The spool wanted here meters pump oil to a trailer's brakes and lets it back to tank.
- Bore 16 mm H5 in iron, 52 mm long. Datum: the spool's front end at rest, 0.5 mm proud of the bore; positive rearward.
- Pump groove 6.5 to 15.5 mm; trailer hole, 8 mm, at 26.5 mm; tank groove 40 to 49 mm. The bore ends at 52.5 mm.
- A pusher with a 17 mm flange and a 4 mm spigot, 8 long, drives it 5 mm forward from behind. The flange must never reach the bore.
- A 12 mm spring returns it from the front.
- A loose 5 mm pin, held against the front cap by trailer pressure, reaches 8 mm behind the datum. Trailer pressure must act back on the spool over the pin's area only.
- Tank must shut before pump opens; flow must start gently.
- Pump 220 bar, trailer 140 bar, oil to 100 °C. No soft seals.
- 3,000 a year.

At 220 bar with no soft seals, the lands must fit closely and stay true. The spool is 100Cr6, turned, hardened and ground to 15.99 mm h5.

The 10 mm neck runs from 19.5 to 41 mm. Two notches, 3 mm wide and 1.2 mm deep, cut each edge and reach to 18 and 42 mm. Tank therefore shuts after 2 mm and pump opens after 2.5 mm, first through the notches alone, so flow starts gently.

The pin slides in a 5.02 mm bore, 14 mm deep. At full travel it reaches 13 mm in, so 1 mm stays free. Trailer oil gets there through a 1.5 mm cross hole in the neck and a 3 mm axial hole, and pushes back on the pin's 19.6 mm² only.

At 58 mm long, the rear end still stands 0.5 mm out of the bore at full travel, which keeps the wider flange clear. A 4.1 mm socket, 9 mm deep, centres the spigot. Five shallow grooves balance the pressure round the lands.

CAD program (CadQuery, mm):

```python
"""Brake spool."""

import cadquery as cq

BRAKE_D = 16
BRAKE_LENGTH = 58
BRAKE_NECK, BRAKE_GROOVES, BRAKE_SENSE = (10, 19.5, 41), (3, 5.5, 10, 47, 52), 24
NOTCH_D, NOTCH, NOTCHES = 3, 1.2, (19.5, 40.5)  # metering notches: T shuts after 2 mm, P opens after 2.5
PIN_D = 5
PIN_BORE = 14
MOUTH = 0.4
SPOOL_PLAY = 0.01
PIN_PLAY = 0.02
NECK_FILLET = 1.5
BALANCE_WIDTH, BALANCE_DEPTH, SENSE_D, DAMPING_D = 0.8, 0.4, 3, 1.5
SOCKET_D = 4.1
SOCKET = 9


def band(root, z0, z1, outside=50):
    return cq.Workplane("XY", origin=(0, 0, z0)).circle(outside / 2).circle(root / 2).extrude(z1 - z0)


def spool(bore, length, neck, grooves):
    p = (
        cq.Workplane("XY")
        .circle((bore - SPOOL_PLAY) / 2)
        .extrude(length)
        .edges("%CIRCLE")
        .chamfer(0.3)
        .cut(band(*neck))
        .edges(cq.selectors.RadiusNthSelector(0))
        .fillet(NECK_FILLET)
    )
    for z in grooves:  # even out the pressure round the lands
        p = p.cut(band(bore - 2 * BALANCE_DEPTH, z, z + BALANCE_WIDTH))
    return p


damping = cq.Workplane("XZ", origin=(0, 0, BRAKE_SENSE)).circle(DAMPING_D / 2).extrude(BRAKE_D, both=True)
notches = (
    cq.Workplane("XZ")
    .workplane(offset=BRAKE_D / 2 - NOTCH)
    .pushPoints([(0, z) for z in NOTCHES])
    .circle(NOTCH_D / 2)
    .extrude(2 * NOTCH)
)

result = (
    spool(BRAKE_D, BRAKE_LENGTH, BRAKE_NECK, BRAKE_GROOVES)
    .faces("<Z").workplane().hole(PIN_D + PIN_PLAY, PIN_BORE)
    .faces("<Z").workplane().hole(PIN_D - 0.2, PIN_BORE + 0.5)
    .faces("<Z").workplane().hole(SENSE_D, BRAKE_SENSE + 1)
    .faces(">Z").workplane().cskHole(SOCKET_D, SOCKET_D + 2 * MOUTH, 90, SOCKET)
    .cut(damping)
    .cut(notches)
    .cut(notches.mirror("XZ"))
)
```
